- Carries the tyre of a small robot car and joins it to the motor shaft.
- Datum: front face of the gearbox on the shaft's axis, z outward.
- Shaft: 3 mm diameter, 2.5 mm over its flat, ending at z = 9. The flat starts at z = 1. A bush 4 mm across stands out to z = 0.6.
- The circuit board above ends at z = 1.5, with its underside 5.2 mm above the axis.
- Tyre: rubber ring from z = 3 to 9.5, free bore 27.4 mm, with an inner groove about 2 mm wide and 29.2 mm across at its bottom, midway along.
- Drive torque up to 0.06 N·m in both directions; 32 N across the axis when a child leans on the car.
- It is pressed on by hand and can be pulled off again, without screws or glue.
- 6,000 a year, two per car.

With no screw or glue allowed, the shaft hole has to grip by itself, so I want a tough, springy plastic: nylon, injection moulded. The D-shaped bore reaches in to z = 1 and stops on the end of the flat. Over that 8 mm length, 0.06 N·m presses on half the flat with about 9 MPa on average.

Two small crush ribs stand 2.8 mm apart across the 3 mm shaft and take up moulding tolerance. A 0.8 mm slit opposite the flat opens the boss into a window, so that it can spring as it goes on. Where the inner boss passes under the board, it is less than 6.8 mm across, so it clears.

The rim is 28 mm across, slightly larger than the tyre's bore, with a bead 2 mm wide and 0.6 mm high for the groove. The mould parts on that bead, where rubber hides the line. Three 3.8 mm spokes join boss and rim, and each is cored from behind at the rim to avoid a thick lump.

The part in CadQuery (millimetres):

```python
"""Wheel hub. Here z = 0 is the rim's inner face, 3 mm out from the front of the gearbox."""

import math
import cadquery as cq

WHEEL_W = 6.5
DRAFT, ROOT_R = 1, 0.5
SLOPE = math.tan(math.radians(DRAFT))
RIM_R, WINDOW_R, BOSS_R, SPOKE_W, SPOKES = 14, 11.3, 3.6, 3.8, 3
WINDOW_EDGE_R = 0.5
SLIT_W = 0.8  # opposite the flat; it lets the hub spring on to the shaft
BEAD_W, BEAD_H = 2, 0.6  # the rib that keeps the tyre on
BOSS_L = 2  # stops on the end of the shaft's flat
BORE_GRIP = 0.02
RIB_GRIP, RIB_R, RIB_L = 0.2, 0.25, 4.5  # across two crush ribs in the bore: twice the moulding's tolerance
SHAFT_D = 3
SHAFT_FLAT = 2.5


def outline(corners):
    """A polygon of (x, y) and (x, y, corner radius)."""
    points = [corner[:2] for corner in corners]
    sketch = cq.Sketch().polygon([*points, points[0]])
    for x, y, radius in (corner for corner in corners if len(corner) == 3):
        sketch = sketch.vertices(cq.selectors.NearestToPointSelector((x, y, 0))).fillet(radius).reset()
    return sketch


def d_section(diameter, flat):
    """The section of a 3 mm D shaft, with its flat toward +y."""
    return cq.Sketch().circle(diameter / 2).push([(0, flat)]).rect(diameter, diameter, mode="s").reset()


def window(grow):
    """The window toward -y, between two spokes, with its outline moved out by grow."""
    outer, inner, half_spoke = WINDOW_R + grow, BOSS_R - grow, SPOKE_W / 2 - grow

    def corner(radius, side):
        angle = math.pi / SPOKES - math.asin(half_spoke / radius)
        return side * radius * math.sin(angle), -radius * math.cos(angle)

    return (
        cq.Sketch()
        .segment(corner(inner, -1), corner(outer, -1))
        .arc(corner(outer, -1), (0, -outer), corner(outer, 1))
        .segment(corner(outer, 1), corner(inner, 1))
        .arc(corner(inner, 1), (0, -inner), corner(inner, -1))
        .assemble()
        .reset()
        .vertices("<Y")
        .fillet(2.4 + grow)
        .reset()
        .vertices(">Y")
        .fillet(1 + grow)
        .reset()
    )


middle, edge = WHEEL_W / 2, RIM_R - SLOPE * (WHEEL_W - BEAD_W) / 2
bead = [(RIM_R, middle - BEAD_W / 2, 0.2), (RIM_R + BEAD_H - 0.05, middle - BEAD_W / 2 + 0.2), (RIM_R + BEAD_H, middle),
        (RIM_R + BEAD_H - 0.05, middle + BEAD_W / 2 - 0.2), (RIM_R, middle + BEAD_W / 2, 0.2)]
profile = outline([(0, -BOSS_L), (BOSS_R - 0.3, -BOSS_L), (BOSS_R - 0.2, 0, ROOT_R), (edge, 0), *bead, (edge, WHEEL_W), (0, WHEEL_W)])
hub = cq.Workplane("XZ").placeSketch(profile).revolve(360, (0, 0), (0, 1))

depth = WHEEL_W + BOSS_L
opening = (
    cq.Workplane("XY", origin=(0, 0, WHEEL_W))
    .placeSketch(window(0), window(depth * SLOPE).moved(cq.Location(cq.Vector(0, 0, -depth))))
    .loft(ruled=True)
)
for i in range(SPOKES):
    hub = hub.cut(opening.rotate((0, 0, 0), (0, 0, 1), i * 360 / SPOKES))
hub = hub.newObject(hub.faces(">Z").val().innerWires()).edges().fillet(WINDOW_EDGE_R)

# each spoke is cored from behind where it meets the rim
core = cq.Solid.makeCone(1.6, 1.5, WHEEL_W - 1.8)
hub = hub.cut(
    cq.Workplane("XY").polarArray(WINDOW_R - 0.5, 90, 360, SPOKES).eachpoint(lambda loc: core.moved(loc))
)

bore = (
    cq.Workplane("XY", origin=(0, 0, -BOSS_L))
    .placeSketch(d_section(SHAFT_D - BORE_GRIP, SHAFT_FLAT - BORE_GRIP))
    .extrude(depth)
)
hub = hub.cut(bore)
hub = hub.newObject(hub.faces("<Z").val().innerWires()).edges().chamfer(0.3)

rib = (
    cq.Workplane("XZ")
    .polyline([(0, -1), (0.1, -1), (RIB_R, 0), (RIB_R, RIB_L), (0, RIB_L)])
    .close()
    .revolve(360, (0, 0), (0, 1))
)
for side in (-1, 1):
    hub = hub.union(rib.translate((side * ((SHAFT_D - RIB_GRIP) / 2 + RIB_R), 0, WHEEL_W - RIB_L)))

slit_back = SLIT_W / 2 + depth * SLOPE
slit = (
    cq.Workplane("XZ")
    .polyline([(-slit_back, -BOSS_L), (slit_back, -BOSS_L), (SLIT_W / 2, WHEEL_W), (-SLIT_W / 2, WHEEL_W)])
    .close()
    .extrude(BOSS_R + 1)
)
result = hub.cut(slit)
```
